Cooling air leaves an alternator through one opening on each side of its cast fan housing, and this part must let about 0.15 m³/s out of each while it keeps fingers off the fan to ISO 13857. The housing's flat seat, 132 mm wide along the shaft and 417 mm high, has a centred window of 106 x 372 mm and four M5 tapped holes on a rectangle of 108 x 392 mm; the fan's rim turns at 1,800 rpm, 67 mm behind the seat. The part must come off with hand tools, because the coupling's screws are reached through the window, and must stand a 100 N push; 800 are needed a year.

Air wants a large opening and fingers want narrow ones, so the part is a flat plate full of slots. It is laser-cut from 1.52 mm DC01 and powder coated, which needs no tool of its own at 800 a year.

- **Outline:** 126 x 410 mm covers the window by 10 mm at the sides and 19 mm at the ends, where four 5.5 mm holes take M5 screws.
- **Slots:** 99 slots of 9 x 31 mm with 3.5 mm webs. Over the window they leave (106 - 8 x 3.5) x (372 - 10 x 3.5) = 26,300 mm², so the air leaves at 0.15 / 0.0263 = 5.7 m/s.
- **Finger safety, not met:** a 9 mm slot needs 80 mm to the fan, and from the plate's outer face there are 67 + 1.5 = 68.5 mm. The slots must come down to 8 mm or less, for which 20 mm is enough.
- **Push:** the 67 mm behind the plate leaves ample room for it to bend.

The part in CadQuery (millimetres):

```python
"""Outlet grille. x runs along the shaft from the housing's face on the engine, and z up; the plate's middle lies at x = 135, y = 0."""

import cadquery as cq

PANEL_T = 1.52
HOUSING_X = (60, 210)

CLEARANCE = {2.9: 3.4, 4: 4.5, 4.2: 5, 5: 5.5, 6: 6.6, 8: 9, 10: 11, 12: 13.5}
OUTLET_SCREWS = (108, 392)

middle, columns, rows = sum(HOUSING_X) / 2, 9, 11

panel = (
    cq.Workplane("XY", origin=(middle, 0, 0))
    .box(126, PANEL_T, 410)
    .edges("|Y")
    .fillet(6)
)

slots = (
    cq.Workplane("XZ", origin=(middle, 0, 0))
    .rarray(12.5, 34.5, columns, rows)
    .rect(9, 31)
    .extrude(PANEL_T, both=True)
)

screw_holes = (
    cq.Workplane("XZ", origin=(middle, 0, 0))
    .rarray(*OUTLET_SCREWS, 2, 2)
    .circle(CLEARANCE[5] / 2)
    .extrude(PANEL_T, both=True)
)

result = panel.cut(slots).cut(screw_holes)
```
